A trailing arm carries the left drive wheel of a small towing robot and lets it follow the floor by 10 mm up and down. Places are in mm from the floor midway between the wheels, x right, y rearward, z up, with left and right as seen from ahead of the robot: the wheel's spindle seats against the arm at x −196, y 0, z 84, with a 68 mm spigot and four M6 on an 88 mm circle; the pivot is a steel tube of 22 mm diameter at y −227, z 48, from x −151 to −232; a spring 30 mm across and 70 long presses down with 126 N at x −167, y 82 from a seat at z 146, and needs an M5 thread for its lower spigot; rubber stops wait at x −193, y 0 with the face at z 148, and at x −167, y 82 with the face at z 56. The tyre at x −240 bears 240 N, nothing may come inboard of x −150, and 150 are made a year.

While the wheel rolls straight, the load is mostly twist, since tyre and spring pull on opposite sides of the arm: 240 N × 47 mm + 126 N × 26 mm = 14.6 N m. In 6.35 mm plate, 40 mm deep at the pivot, that makes 14,600/(0.30 × 40 × 6.35²) = 30 N/mm². A tyre that skids sideways asks more: at a friction of 0.6 it pushes with 144 N, 227 mm behind the pivot and 48 mm below it. That bends the plate flatwise with 144 N × 227 mm = 32.7 N m, which makes 6 × 32,700/(40 × 6.35²) = 122 N/mm², and raises the twist to 14.6 + 6.9 = 21.5 N m, or 44 N/mm². Together they come to √(122² + 3 × 44²) = 144 N/mm², and mild steel yields at 235. Flat mild steel is enough, so the arm is laser cut, bent once and zinc plated after the pivot tube is welded in.

The plate tapers from a 20 mm radius round the pivot to 54 mm round the axle. That larger radius puts its top edge at z 138, so it meets the upper stop after exactly 10 mm. The bore is 68.4 mm, to clear the spindle's spigot.

Behind the axle, a tail 40 mm wide bends inward at an 8 mm radius and ends at x −152. Its upper face, at z 76, seats the 70 mm spring and carries the M5 thread. Its lower face lands on the second stop at the bottom of the travel.

The model, in FreeCAD:

```python
"""Left arm."""

import math
import FreeCAD as App
import Part
from FreeCAD import Vector

UP = Vector(0, 0, 1)
RIGHT = Vector(1, 0, 0)
BACK = Vector(0, 1, 0)
STRIP = 4.76
HEAVY = 6.35
CLEAR = {3: 3.4, 4: 4.5, 5: 5.5, 6: 6.6, 8: 9}
WHEEL_D = 168
AXLE_Z = WHEEL_D / 2
SEAT_X = 196
SPINDLE_PCD = 88
SPIGOT_D = 68
ARM, ARM_SLOPE, WHEEL_TRAVEL = 230, 9, 10
PIVOT_Y, PIVOT_Z = -ARM * math.cos(math.radians(ARM_SLOPE)), AXLE_Z - ARM * math.sin(math.radians(ARM_SLOPE))
DROOP = math.degrees(math.asin((AXLE_Z - PIVOT_Z - WHEEL_TRAVEL) / ARM)) - ARM_SLOPE
ARM_X, ARM_NOSE, ARM_BOSS, ARM_BEND, ARM_TAIL, ARM_TAIL_TOP, TAB_X = SEAT_X - HEAVY, 20, 54, 8, (62, 102), 120, 152
TUBE_D = 22
CARRIER_T = STRIP
BUFFER_D, BUFFER_H, BUFFER_EDGE = 15, 15, 1.5
CARRIER_SHELF = 36
SPRING_X = 167
SPRING_Y = 82
TAB_Z = round(PIVOT_Z + (CARRIER_SHELF + CARRIER_T + BUFFER_H - PIVOT_Z) * math.cos(math.radians(DROOP))
              - (SPRING_Y + BUFFER_D / 2 - BUFFER_EDGE - PIVOT_Y) * math.sin(math.radians(DROOP)), 1)


def circle(pcd, count):
    return [(pcd / 2 * math.cos(math.radians(k * 360 / count)), pcd / 2 * math.sin(math.radians(k * 360 / count))) for k in range(count)]


def face(*curves):
    return Part.Face(Part.Wire([c.toShape() for c in curves]))


def make_right_arm():
    t = HEAVY
    relief = TAB_Z + t + ARM_BEND + 6
    slope, flare = math.radians(ARM_SLOPE), math.asin((ARM_BOSS - ARM_NOSE) / ARM)
    along = Vector(0, math.cos(slope), math.sin(slope))
    upper = Vector(0, -math.sin(slope + flare), math.cos(slope + flare))
    lower = Vector(0, math.sin(slope - flare), -math.cos(slope - flare))
    pivot, axle = Vector(ARM_X, PIVOT_Y, PIVOT_Z), Vector(ARM_X, 0, AXLE_Z)

    # The plate, from the nose at the pivot to the boss at the axle
    nose_low, nose_high = pivot + lower * ARM_NOSE, pivot + upper * ARM_NOSE
    boss_low, boss_high = axle + lower * ARM_BOSS, axle + upper * ARM_BOSS
    plate = face(
        Part.LineSegment(nose_low, boss_low),
        Part.Arc(boss_low, axle + along * ARM_BOSS, boss_high),
        Part.LineSegment(boss_high, nose_high),
        Part.Arc(nose_high, pivot - along * ARM_NOSE, nose_low),
    ).extrude(RIGHT * t)

    # The tail
    points = [Vector(ARM_X, y, z) for y, z in (
        (0, relief), (ARM_TAIL[1], relief), (ARM_TAIL[1], ARM_TAIL_TOP), (ARM_BOSS / 2, AXLE_Z + 0.85 * ARM_BOSS))]
    tail = Part.Face(Part.makePolygon(points + points[:1])).extrude(RIGHT * t)

    # The bent tab; ARM_BEND is the inside radius
    y = ARM_TAIL[0]
    bend_x, bend_z = ARM_X - ARM_BEND, TAB_Z + t + ARM_BEND
    bend = Vector(bend_x, y, bend_z)
    middle = Vector(1, 0, -1).normalize()
    p = [Vector(x, y, z) for x, z in (
        (TAB_X, TAB_Z), (bend_x, TAB_Z), (SEAT_X, bend_z), (SEAT_X, relief + 1),
        (ARM_X, relief + 1), (ARM_X, bend_z), (bend_x, TAB_Z + t), (TAB_X, TAB_Z + t))]
    tab = face(
        Part.LineSegment(p[0], p[1]),
        Part.Arc(p[1], bend + middle * (ARM_BEND + t), p[2]),
        Part.LineSegment(p[2], p[3]),
        Part.LineSegment(p[3], p[4]),
        Part.LineSegment(p[4], p[5]),
        Part.Arc(p[5], bend + middle * ARM_BEND, p[6]),
        Part.LineSegment(p[6], p[7]),
        Part.LineSegment(p[7], p[0]),
    ).extrude(BACK * (ARM_TAIL[1] - ARM_TAIL[0]))

    arm = plate.fuse(tail).fuse(tab).removeSplitter()

    holes = [Part.makeCylinder(5 / 2, t + 2, Vector(SPRING_X, SPRING_Y, TAB_Z - 1), UP)]
    for places, d in (([pivot], TUBE_D + 0.2), ([axle], SPIGOT_D + 0.4),
                      ([axle + Vector(0, *q) for q in circle(SPINDLE_PCD, 4)], CLEAR[6])):
        for place in places:
            holes.append(Part.makeCylinder(d / 2, t + 2, place - RIGHT, RIGHT))
    for hole in holes:
        arm = arm.cut(hole)
    return arm


result = make_right_arm().mirror(Vector(0, 0, 0), RIGHT)
Part.show(result)
```
